A gripper bolts to a robot's tool flange, and both have a round recess where they meet. We need the piece that centres one on the other.

Datum is the joint face. Above it, the flange's recess is 100 mm in diameter and 8 mm deep, and its through bore is 60 mm. Below it, the gripper's aluminium plate has a recess of 100 mm, 12.5 mm deep, ending on a ledge that leaves an 80 mm hole.

A 12 mm air hose and a 9 mm cable run down the middle, each 11 mm off the axis, and mustn't rub on an edge. Six screws and a dowel carry the working loads; the dowel is 20 mm long, sits in the gripper's plate and ends 10.5 mm above the joint face; this piece only guides the gripper home as it is lifted into place, and it must not hold the faces apart. Grippers are changed now and then. Twelve a year.

A plain ring that sits in both recesses does the centring. It is turned from hollow bar, so little metal is wasted and all its diameters are true to each other.

- Outside: 99.9 mm, a clearance of 0.1 mm in each recess, so it goes in by hand.
- Height: 20 mm. The recesses add up to 20.5 mm, so 0.5 mm stays free and the joint faces always close.
- Bore: 70 mm. It is wider than the flange's 60 mm bore, so hose and cable don't meet its edge, and smaller than the 80 mm hole below, so the ring covers the ledge's full width.
- Chamfers of 1 mm on all four edges lead it in and clear the recesses' corners.

C45 resists knocks at gripper changes better than aluminium would, and blackening slows rust without changing the fit. It needs no screws: the closed joint traps it.

The ring has to enter before the dowel. It stands 7.5 mm above the joint face, and the flange's 8 mm recess has no room for a taller one; a dowel that stands 10.5 mm high would meet the flange 3 mm too early. So the designer of the gripper's plate is asked to ream the dowel's hole right through the plate, which is 15 mm thick, and to have the same 20 mm dowel pressed in flush with the underside. It then stands 5 mm high, and the ring enters 2.5 mm ahead of it.

The part in CadQuery (millimetres):

```python
"""Pilot ring. Its underside is at z = 0, on the gripper's ledge, 12.5 mm below the joint face."""

import cadquery as cq

TOOL_PILOT = 100

PILOT_RING, PILOT_CHAMFER = (TOOL_PILOT - 0.1, 70, 20), 1  # outside, bore, height


def make_pilot_ring():
    outside, bore, height = PILOT_RING
    return (
        cq.Workplane("XY")
        .circle(outside / 2)
        .circle(bore / 2)
        .extrude(height)
        .edges("%CIRCLE")
        .chamfer(PILOT_CHAMFER)
    )


result = make_pilot_ring()
```
